- One half (+x) of the skin over the fixed side of a robot's elbow joint, on a dusty site.
- Datum: where the joint axis (y) crosses the lower module's axis (z).
- Lower flange: 132 mm across, z -80.5 to -68, eight radial M3 at z -74, four of them on this half.
- Drive housing: 132 mm across about y, from y 50 on; eight radial M3 at y 77, four on this half.
- The swinging side of the joint begins at y 84.4 and must turn freely.
- The frame stays within 57 mm of x = 0 and below z 57 up to y 50, and behind y 9 it lies below z -44. The motor and its electronics stay within 49 mm of the joint axis, and behind y -37 also below z 42; they need air. The frame ends at y -29, and behind y -58 there are at most loose leads.
- The other half meets it at x = 0, with M3 inserts, 4 mm long, at (y, z) = (42, 64.5), (-43, 48), (-64.5, -5), (-64.5, -50).
- Filter felt: 3 mm.
- 30 a year; it carries no arm load.

Two round seats at right angles have to be joined by one smooth skin. That double curve would need a costly mould, and 30 a year don't repay one, so I sinter it in PA12 and paint it.

The skin is 2.5 mm thick and rounds the heel with a 70 mm radius. It thickens to about 4 mm on both seats, where four radial M3 screws hold it at each. Its edge stops at y 83.6, which leaves 0.8 mm to the swinging side.

The side is flattened 60 mm from the middle plane, with the inner face at 57.5 mm, just clear of the frame. Seven slots of 34 × 2.5 mm let air through. Behind them the wall is built up to a flat pad at 54 mm, so the felt can stick down all round its rim. The felt's inner face is then at 51 mm, 2 mm clear of the motor.

Four sunk pockets take the M3 × 12 joining screws, whose heads bear 8 mm from the parting plane.

The part in build123d (millimetres):

```python
"""Elbow front cover."""

import math
from collections import namedtuple
from functools import cache
from build123d import *

ELBOW_IN = 90
SKIN_R = 70
SKIN_WALL = 2.5
SKIN_SEAT_R = 66.05
VENT_FLAT, VENT_SLOTS, VENT_PITCH, VENT_SLOT = 60, 7, 5.5, (34, 2.5)
SEAM_GAP = 0.8
ELBOW_SEAM, ELBOW_FLAT, ELBOW_VENT, ELBOW_FLAT_HOLE = 84, (28, -41), (-13, -8), (-2, 17)
MAT_CORNER = 4
ELBOW_MAT_SEAT = 54
ELBOW_MAT = [(-34, -32), (8.5, -32), (8.5, 24), (-34, 24, 12)]
CROTCH_R = 9
FLANK_R = 30
CROWN_ANGLE, CROWN_HEIGHT, CROWN_BLEND = 32, 37, 42
POCKET_R, POCKET_D, POCKET_SEAT, BOSS_R = 64.5, 7, 8, 5.7
ELBOW_POCKETS = [(42, POCKET_R), (-43, 48), (-POCKET_R, -5), (-POCKET_R, -50)]
SHOULDER = 9.5
FLANGE = 22
RADIAL_SCREWS = 16
ELBOW_DRIVE = 135
COVER_SCREW_Z = -58
EIGHT = [22.5 + 45 * k for k in range(8)]
FIXED_FOOT = FLANGE - ELBOW_IN
PITCH = {3: 0.5, 4: 0.7, 5: 0.8, 6: 1, 8: 1.25, 10: 1, 18: 2.5}  # M10 is a fine thread
POINT = 0.3  # a drill's point, in diameters
Holes = namedtuple("Holes", "name spots d depth kind blind head sink", defaults=("clear", False, None, 0))


def evenly(count, first=0):
    return [first + 360 * k / count for k in range(count)]


def polar(r, angle):
    return r * math.cos(math.radians(angle)), r * math.sin(math.radians(angle))


def round_about(r, z, angles):
    """Spots that look outward from a cylinder."""
    return [Rot(0, 0, a) * Pos(r, 0, z) * Rot(0, 90, 0) for a in angles]


def chamfered(profile):
    """The corners of a profile; a third number chamfers that corner."""
    corners = []
    for before, here, after in zip(profile[-1:] + profile, profile, profile[1:] + profile):
        if len(here) == 2:
            corners.append(tuple(here))
            continue
        for other in (before, after):
            share = here[2] / math.dist(here[:2], other[:2])
            corners.append(tuple(h + (o - h) * share for h, o in zip(here[:2], other)))
    return corners


def half_section(profile):
    """The sketch of a turned profile of (radius, z)."""
    with BuildSketch(Plane.XZ) as sketch:
        with BuildLine():
            Polyline(*chamfered(profile), close=True)
        make_face()
    return sketch.sketch


def ring_profile(inner, outer, z0, z1):
    return [(inner, z0), (outer, z0), (outer, z1), (inner, z1)]


def turned(profile, holes=()):
    """A revolved profile with its holes."""
    with BuildPart() as piece:
        revolve(half_section(profile), Axis.Z)
        drill(*holes)
    return piece.part


def pilot_of(holes):
    """Diameter and depth of the drill that goes first."""
    if holes.kind == "tap":
        return round(holes.d - PITCH[holes.d] + 0.01, 1), holes.depth + 3 * PITCH[holes.d]
    return (round(holes.d - 0.2, 1), holes.depth + 1) if holes.kind == "ream" else (holes.d, holes.depth)


def drill(*sets, above=0.2):
    """Cuts sets of holes in the piece that is being built."""
    for holes in sets:
        r, (pilot, deep) = holes.d / 2, pilot_of(holes)
        mouth = [(holes.head[0] / 2, above), (holes.head[0] / 2, -holes.head[1]), (r, -holes.head[1])] if holes.head else [(r, above)]
        if holes.sink:
            mouth = [(r + holes.sink + above, above), (r, -holes.sink)]
        end = [(0, -holes.depth)]
        if holes.blind:
            end = [(pilot / 2, -holes.depth), (pilot / 2, -deep)] * (deep > holes.depth) + [(0, -deep - POINT * pilot)]
        tool = Solid.revolve(half_section([(0, above), *mouth, (r, -holes.depth), *end]).face(), 360, Axis.Z)
        with Locations(*holes.spots):
            add(tool, mode=Mode.SUBTRACT)


def outline(plane, corners, radius=0):
    """The sketch of a polygon, with rounded corners if a radius is given."""
    with BuildSketch(plane) as sketch:
        with BuildLine():
            Polyline(*chamfered(corners), close=True)
        make_face()
        if radius:
            fillet(sketch.vertices(), radius)
    return sketch.sketch


def rectangle(x0, x1, y0, y1):
    return [(x0, y0), (x1, y0), (x1, y1), (x0, y1)]


def to_rounded_corner(along, up, radius, angle):
    """How far a ray runs from one corner of a rectangle to the far sides, which meet in an arc."""
    s, c = math.sin(angle), math.cos(angle)
    if up * s <= (along - radius) * c:
        return up / c
    if along * c <= (up - radius) * s:
        return along / s
    middle = (along - radius) * s + (up - radius) * c
    return middle + math.sqrt(middle**2 + radius**2 - (along - radius) ** 2 - (up - radius) ** 2)


@cache
def bend_body(seam, mouth, heel, wall=0, crowned=False):
    """Half an elbow, lofted through a fan of sections from its seam (+y) to its mouth (-z). With a wall: the room inside."""
    r, past, slope = SKIN_R - wall, 0.5 * bool(wall), math.radians(CROWN_ANGLE)
    sections = []
    for degrees in range(0, 91, 5):
        fan, points = math.radians(degrees), []
        for around in evenly(48, 33.75):
            inward, x = polar(r, around)
            share = inward / r
            corner = FLANK_R + share * (CROTCH_R + 2 * wall - heel) / 2 + share**2 * ((CROTCH_R + heel) / 2 - FLANK_R)
            ray = to_rounded_corner(seam + past - inward, mouth + past - inward, corner, fan)
            if crowned and degrees < 90:
                crown = (CROWN_HEIGHT - wall + (seam + past) * math.cos(slope) + (mouth + past) * math.sin(slope)) / math.sin(fan + slope)
                blend = CROWN_BLEND * math.cos(fan) ** 0.3
                ray = min(ray, crown) - max(blend - abs(ray - crown), 0) ** 2 / (4 * blend)
            points.append(Vector(x, seam + past - ray * math.sin(fan), ray * math.cos(fan) - mouth - past))
        sections.append([*points, points[0]])
    skin = Face.make_surface_from_array_of_points(sections, tol=0.02, min_deg=3)
    ends = [Face(Wire([edge])) for edge in skin.edges() if (edge @ 0 - edge @ 1).length < 0.01]
    return Solid(Shell([skin, *ends])).fix()


FIXED_SEAM, FIXED_MOUTH = ELBOW_SEAM - SEAM_GAP / 2, ELBOW_IN - SHOULDER


def fixed_body(wall=0):
    return bend_body(FIXED_SEAM, FIXED_MOUTH, SKIN_R, wall)


def vent_recess(y0, y1, z0, z1, side, wall=0):
    """What a vent's flat and its 45 degree ramps take from a cover."""
    near, far = 0.4 * wall, 0.4 * wall + 20
    with BuildPart() as recess:
        loft([outline(Plane.YZ.offset(side * (VENT_FLAT - wall + g - near)), rectangle(y0 - g, y1 + g, z0 - g, z1 + g)).face() for g in (near, far)], ruled=True)
    return recess.part


def vent_slots(y, z):
    """Cuts the slots of both vents in the cover that is being built."""
    with BuildSketch(Plane.YZ) as slots:
        with Locations((y, z)), GridLocations(0, VENT_PITCH, 1, VENT_SLOTS):
            SlotOverall(*VENT_SLOT)
    extrude(slots.sketch, amount=SKIN_R, both=True, mode=Mode.SUBTRACT)


def skin_screws(spots):
    return Holes("COVER SCREWS", spots, 3.4, 5, head=(6.4, 2))


def pocket_spots(pockets, side, x):
    return [Pos(side * x, y, z) * Rot(0, 90 * side, 0) for y, z in pockets]


def part_cover(pockets, screw_side, side):
    """Keeps one half of the cover that is being built, with its screw pockets or its holes for inserts."""
    split(bisect_by=Plane.YZ, keep=Keep.TOP if side > 0 else Keep.BOTTOM)
    if side == screw_side:
        drill(Holes("POCKETS", pocket_spots(pockets, side, 50), 3.4, 51, head=(POCKET_D, 50 - POCKET_SEAT)))
    else:
        drill(Holes("INSERTS", pocket_spots(pockets, screw_side, 0), 4, 6))


def seat_ring(z0, z1):
    """Where a cover thickens to lie on the lower flange or the drive housing."""
    return turned(ring_profile(SKIN_SEAT_R, SKIN_R + 10, z0, z1))


FLANGE_SKIN_SCREWS = skin_screws(round_about(SKIN_R, RADIAL_SCREWS, EIGHT))
DRIVE_SKIN_SCREWS = skin_screws(round_about(SKIN_R, COVER_SCREW_Z, EIGHT))
IN_ELBOW = Pos(0, ELBOW_DRIVE, 0) * Rot(-90, 0, 0)  # the drive's place in an elbow


@cache
def elbow_shell():
    def recesses(wall):
        return [vent_recess(-ELBOW_IN, *ELBOW_FLAT, ELBOW_IN, side, wall) for side in (-1, 1)]

    with BuildPart() as room:
        add(fixed_body(SKIN_WALL))
        add(seat_ring(-ELBOW_IN, FIXED_FOOT - 1), mode=Mode.SUBTRACT)
        add(IN_ELBOW * seat_ring(COVER_SCREW_Z - 5, 0), mode=Mode.SUBTRACT)
        add(recesses(SKIN_WALL), mode=Mode.SUBTRACT)
        with Locations(*pocket_spots(ELBOW_POCKETS, 1, 0)):
            Cylinder(BOSS_R, SKIN_R + 10, mode=Mode.SUBTRACT)
        for side in (-1, 1):
            extrude(outline(Plane.YZ.offset(side * ELBOW_MAT_SEAT), ELBOW_MAT, MAT_CORNER), amount=SKIN_R, dir=(side, 0, 0), mode=Mode.SUBTRACT)
    with BuildPart() as shell:
        add(fixed_body())
        add(recesses(0), mode=Mode.SUBTRACT)
        add(room.part, mode=Mode.SUBTRACT)
        vent_slots(*ELBOW_VENT)
        drill(skin_screws([Pos(0, 0, -ELBOW_IN) * s for s in FLANGE_SKIN_SCREWS.spots]), skin_screws([IN_ELBOW * s for s in DRIVE_SKIN_SCREWS.spots]), above=4)
    return shell.part


side = 1

with BuildPart() as cover:
    add(elbow_shell())
    with BuildSketch(Plane.YZ), Locations(ELBOW_FLAT_HOLE):  # the back cover's flat has a hole beside its vent
        Circle(2)
    extrude(amount=-SKIN_R, mode=Mode.SUBTRACT)
    part_cover(ELBOW_POCKETS, 1, side)

result = cover.part
```
